An omni wheel of 63.5 mm radius has two rows of eleven free rollers. This plate is the middle layer of one row and holds its roller pins.

From the wheel's axis:
- Pins 3 mm thick and 26 long lie across radius 55.5, one every 32.7 degrees.
- Each roller is a barrel, 16 mm at its widest, on a core 19.8 long that takes the side thrust.
- A thin cover plate lies on each face, and closes the row.
- Six M3 bolts sit on radius 23.5, the first 8.2 degrees from a pin's middle.
- The hub's boss is 22 mm.

One roller may carry 280 N, pressed toward the axis. Floors are dry but dusty. Yearly need: 600.

The pins should be held without drilling eleven cross holes. I lay them in slots that go right through a 3.04 mm sheet. The 3 mm pins then fit within its nominal thickness, and the cover plates shut them in. Sheet can run 0.1 mm thin; the pins then stand out by a few hundredths on each face, and the covers bend over them and grip them, which does no harm.

Each roller's cut-out is 20.2 mm wide, which leaves its core 0.4 mm of float, and reaches in to radius 45.5, 2 mm under the tread. The pin slots are 3.1 × 26.4 mm. About 2.9 mm of pin rests at each end. The two rows' rollers take turns on the floor, so each carries its load up to 8.2 degrees from its middle, which is 55.5 × tan 8.2° = 8 mm along the pin. The rests' middles are 23.1 mm apart, so the nearer end then takes 280 × (11.55 + 8) / 23.1 = 237 N. Averaged over the pin's thickness, that gives only 237 / (2.9 × 3) = 27 N/mm², but a round pin touches the slot's flat wall along a line, so it will bed in slightly at first.

All of this is a flat outline, so one laser cut makes it. The disc ends at radius 60.5, 3 mm inside the rolling circle. Curved windows between the bolts leave spokes 14 mm wide. The plate is tumbled and anodised black.

CAD program (CadQuery, mm):

```python
"""Omni core plate."""

import cadquery as cq

M3_CLOSE = 3.2
OMNI_R = 63.5
ROLLERS = 11
ROLLER_D = 16
ROLLER_PIN, ROLLER_PIN_L = 3, 26
CORE_L = 19.8
CORE_FLOAT, ROLLER_ROOM = 0.4, 2  # along the pin, and under the tread
ROLLER_AT = OMNI_R - ROLLER_D / 2
OMNI_PLATE_R = 60.5
OMNI_CORE_T = 3.04
OMNI_BOLT_R, OMNI_SPOKES, OMNI_BOLT_PHASE = 23.5, 6, 90 / ROLLERS
OMNI_WINDOW, OMNI_SPOKE_W = (30, 36), 14  # a curved window between each two bolts: from and to this radius
OMNI_BOSS = 22


def omni_windows(thickness):
    inner, outer = OMNI_WINDOW
    spokes = (
        cq.Workplane("XY")
        .polarArray((inner + outer) / 2, OMNI_BOLT_PHASE, 360, OMNI_SPOKES)
        .rect(outer - inner + 4, OMNI_SPOKE_W)
        .extrude(thickness)
    )
    return (
        cq.Workplane("XY")
        .circle(outer)
        .circle(inner)
        .extrude(thickness)
        .cut(spokes)
        .edges("|Z")
        .fillet(1)
    )


thickness = OMNI_CORE_T

roller_pocket = (
    cq.Sketch()
    .rect(2 * (ROLLER_D + ROLLER_ROOM), CORE_L + CORE_FLOAT)
    .vertices()
    .fillet(1)
)

plate = (
    cq.Workplane("XY")
    .circle(OMNI_PLATE_R)
    .circle(OMNI_BOSS / 2 + 0.08)
    .extrude(thickness)
    .polarArray(OMNI_R, 0, 360, ROLLERS)
    .placeSketch(roller_pocket)
    .cutThruAll()
    .polarArray(ROLLER_AT, 0, 360, ROLLERS)
    .rect(ROLLER_PIN + 0.1, ROLLER_PIN_L + 0.4)
    .cutThruAll()
    .polarArray(OMNI_BOLT_R, OMNI_BOLT_PHASE, 360, OMNI_SPOKES)
    .circle(M3_CLOSE / 2)
    .cutThruAll()
    .cut(omni_windows(thickness))
)

result = plate
```
